A worm gear motor drives a wheel of 200 mm under a mobile platform. You are designing the shaft between them.

Datum: the gearbox's outer face, z outward. The gearbox has a hollow output, bore 25, outside 40 and 87 long, going inward from the datum. A steel plate, 10 thick, lies on that face with a 46 mm hole round the shaft. The wheel's hub has a bore of 25 and a diameter of 56, and must sit from z = 45 to 95. Both bores have keyways for 8 x 7 keys to DIN 6885. The wheel has no other bearing.

The floor presses on the tyre with up to 700 N at the hub's middle. Torque is 42 N m rated, 90 at peak, in both directions. Wheel and shaft must not creep along their bores, and the wheel has to come off for a new tyre. It runs indoors. Make 80 a year.

The shaft overhangs. At 90 N m the tyre, on its radius of 100, pushes along the floor with up to 900 N. With the 700 N from below that makes 1140 N at z = 70, which gives 80 N m at the gearbox's face, along with the torque. On a diameter of 25 that is 52 MPa in bending and 29 in shear, about 73 combined, which C45 bears easily.

It is turned from bar, 180 mm long. A collar of 34 fills the gap from z = 0 to 45. It bears on the gearbox's output at one end and sets the hub's place at the other, and it leaves 6 mm all round in the plate's hole.

Each end stops 1 mm short of its bore and is tapped M8, 20 deep. A washer on the end therefore clamps the hub, or the output sleeve, against the collar, and the wheel comes off with one screw. Both screws are set with thread lock, since the torque reverses.

Two keyseats, 4 deep, take keys 32 long. At peak, 90 N m on a radius of 12.5 is 7.2 kN. Over 24 mm of straight key and 3 mm of height in the hub, that is 100 MPa.

The model, in CadQuery:

```python
"""Wheel axle."""

import math
import cadquery as cq

LEAD = 0.5  # lead-in chamfer
SLIP = 0.04  # taken off a pilot's diameter
PRESS = 0.02  # interference of a pressed ring or key
POINT = 140  # drill point angle
PITCH = {8: 1.25}
TAP_DRILL = {8: 6.8}
KEY = {25: (8, 7, 4)}  # DIN 6885 by shaft: width, height, depth in the shaft
DECK_WIDTH = 950
TUBE_SIDE = 50
SPAN = DECK_WIDTH - 2 * TUBE_SIDE  # between the side rails
WHEEL_WIDTH, WHEEL_FACE, WHEEL_BORE = 50, 520, 25
GEARBOX_WIDTH = 87


def tapped(thread, depth):
    """What a tapped hole takes away, down from the origin."""
    slope = math.tan(math.radians(90 - POINT / 2))
    r, core = thread / 2, TAP_DRILL[thread] / 2
    end = depth + 3 * PITCH[thread]
    return (
        cq.Workplane("XZ")
        .polyline([(0, 0), (r, 0), (r, -depth), (core, -depth), (core, -end), (0, -end - core * slope)])
        .close()
        .revolve(360, (0, 0), (0, 1))
    )


def key_seats(shaft, length, heights):
    """A shaft's keyseats on +x, about each z."""
    width, _, depth = KEY[shaft]
    return (
        cq.Workplane(cq.Plane(origin=(shaft / 2, 0, 0), xDir=(0, 0, 1), normal=(1, 0, 0)))
        .pushPoints([(z, 0) for z in heights])
        .slot2D(length, width - PRESS)
        .extrude(-depth)
    )


HANGER_Y = SPAN / 2  # from the platform's middle to the gearbox's outer face, where z = 0
AXLE_COLLAR = 34
AXLE_IN, AXLE_SHOULDER, AXLE_OUT = 1 - GEARBOX_WIDTH, WHEEL_FACE - WHEEL_WIDTH - HANGER_Y, WHEEL_FACE - HANGER_Y - 1
AXLE_R = (WHEEL_BORE - SLIP) / 2
AXLE_KEY, AXLE_KEYS = 32, (AXLE_IN / 2, (AXLE_SHOULDER + AXLE_OUT) / 2)

collar = cq.Workplane("XY").circle(AXLE_COLLAR / 2).extrude(AXLE_SHOULDER).faces("<Z or >Z").edges().chamfer(LEAD)
end_hole = tapped(8, 20)

axle = (
    cq.Workplane("XY", origin=(0, 0, AXLE_IN))
    .circle(AXLE_R)
    .extrude(AXLE_OUT - AXLE_IN)
    .faces("<Z or >Z")
    .edges()
    .chamfer(1)
    .union(collar)
    .cut(end_hole.translate((0, 0, AXLE_OUT)))  # outer end
    .cut(end_hole.mirror("XY").translate((0, 0, AXLE_IN)))  # inner end
    .cut(key_seats(WHEEL_BORE, AXLE_KEY, AXLE_KEYS))
)

result = axle
```
